In a small motor two ball bearings, 5 × 11 × 5 mm, sit in one tube with 7.2 mm between them. Their outer rings rest against a fixed shoulder with a 9.6 mm bore. The inner rings slide on a 4.99 mm shaft and measure 6.9 mm across their end faces.

The rotor's pull, up to 32 N, pushes the lower inner ring toward the upper one through a soft rubber ring. Nothing yet limits how far that inner ring can move, and the balls would carry the whole push. Design the part that limits it. It turns with the shaft at up to 15,500 rpm and must not touch the shoulder or the bearings' shields. In normal running the bearings should not be forced apart. Quantity: 2,000 a year.

A plain sleeve between the inner rings is enough. It is 7.1 mm long in a 7.2 mm gap, so it never forces the bearings apart. Once the lower ring has moved 0.1 mm, the sleeve shares the push with the upper bearing.

The outside is 6.8 mm, just less than the rings' 6.9 mm faces. It therefore bears on the rings alone, clears the shields and leaves 1.4 mm all round to the fixed shoulder. The bore is 5.1 mm, which slides over the 4.99 mm shaft without rubbing off centre by more than about 0.05 mm.

I turn it from 7075-T6 bar. At 32 N over some 16 mm² the stress is only 2 MPa, so aluminium is ample and keeps the rotor light. Turning also gives both ends square to the bore in one setting, which matters more here than strength.

CAD program (CadQuery, mm):

```python
"""Bearing spacer."""

import cadquery as cq

BEARING_W = 5
LOW_BEARING = 1
STATOR_H = 12
STATOR_Z = 6.2
TUBE_TOP = STATOR_Z + STATOR_H
COLLAR_D, SPACER_BORE, SPACER_PLAY = 6.8, 5.1, 0.1
SPACER_L = TUBE_TOP - LOW_BEARING - 2 * BEARING_W - SPACER_PLAY

result = (
    cq.Workplane("XY")
    .circle(COLLAR_D / 2)
    .circle(SPACER_BORE / 2)
    .extrude(SPACER_L)
)
```
